This small pulley sits on the motor of a laboratory shaker and drives a crowned 120 mm pulley through a flat belt.

- The crank must reach 500 rpm with the motor at no more than 3,000 rpm.
- The belt is 6 mm wide and 1 mm thick. It must not climb off while it is stretched on or when the motor brakes.
- Datum: the top of the motor's bracket. The belt's middle runs 6.5 mm above it.
- The motor's shaft is 6 mm across and ends 19 mm above the datum. From 6 mm up it has a flat, 0.5 mm deep.
- A counterweight sweeps to within 32 mm of the shaft's axis, from 11 to 19 mm above the datum.
- Torque: 45 W at 3,000 rpm, or 0.143 N m.
- The pulley must come off again for service.
- Duty is day and night for five years; 1,500 pulleys a year.

A 20 mm track gives a ratio of 121/21 = 5.76, counting the belt's thickness. The motor then turns at 2,880 rpm for 500 rpm at the crank.

The large pulley's crown centres the belt in steady running. Here, flanges catch it when it is stretched on or jerked by braking. They rise 2 mm, twice the belt's thickness, and the track between them is 6.6 mm wide, so the belt has 0.3 mm on each side.

A hub 18 mm across and 8 mm high stands above the track. It takes an M4 set screw that presses on the shaft's flat, so the torque doesn't hang on friction alone. The hub's 6 mm wall gives the screw its thread, and the track stays unbroken. The pulley slides off once the screw is loose.

I turn it from 6061-T6 bar. Track and reamed 6 mm bore come from one chucking, so the belt runs true at nearly 3,000 rpm.

CAD program (build123d, mm):

```python
"""Motor pulley. z = 0 is its underside, 2 mm above the top of the motor's bracket."""

from build123d import *

UP = (0, 0, 1)
RIGHT = (1, 0, 0)
UNDER = (Align.CENTER, Align.CENTER, Align.MAX)
CHEEK_HIGH = 9
PINION = 20
BELT_WIDE = 6
BELT_TRACK = BELT_WIDE + 0.6
FLANGE = 2
MOTOR_SHAFT = 6


def at(point, way=UP, x=None):
    """A place whose z axis points along way."""
    return Plane(point, x_dir=x, z_dir=way).location


def holes(places, d, depth=12, sink=None, point=False):
    """Holes from each place inward, countersunk if sink is given."""
    with BuildPart(mode=Mode.PRIVATE) as drill:
        Cylinder(d / 2, depth, align=UNDER)
        if sink:
            Cone(0, sink / 2, sink / 2, align=UNDER)
        if point:
            with Locations((0, 0, -depth)):
                Cone(0, d / 2, 0.3 * d, align=UNDER)
    add([place * drill.part for place in places], mode=Mode.SUBTRACT)


def turned(*steps, bore=0):
    """A round piece about z from its (diameter, z) corners."""
    with BuildPart() as piece:
        with BuildSketch(Plane.XZ):
            Polygon((bore / 2, steps[0][1]), *((d / 2, z) for d, z in steps), (bore / 2, steps[-1][1]), align=None)
        revolve(axis=Axis.Z)
    return piece.part


def belt_groove(d, z):
    """The corners of a flanged belt track whose middle lies at z."""
    low, high, rim = z - BELT_TRACK / 2, z + BELT_TRACK / 2, d + 2 * FLANGE
    return [(rim, z - CHEEK_HIGH / 2), (rim, low), (d, low), (d, high), (rim, high), (rim, z + CHEEK_HIGH / 2)]


PINION_HUB, PINION_HIGH, SET_SCREW_Z = 18, CHEEK_HIGH + 8, CHEEK_HIGH + 4

with BuildPart() as pulley:
    add(turned(*belt_groove(PINION, CHEEK_HIGH / 2), (PINION_HUB, CHEEK_HIGH), (PINION_HUB, PINION_HIGH), bore=MOTOR_SHAFT))
    holes([at((PINION_HUB / 2, 0, SET_SCREW_Z), RIGHT)], 4, PINION_HUB / 2)

result = pulley.part
```
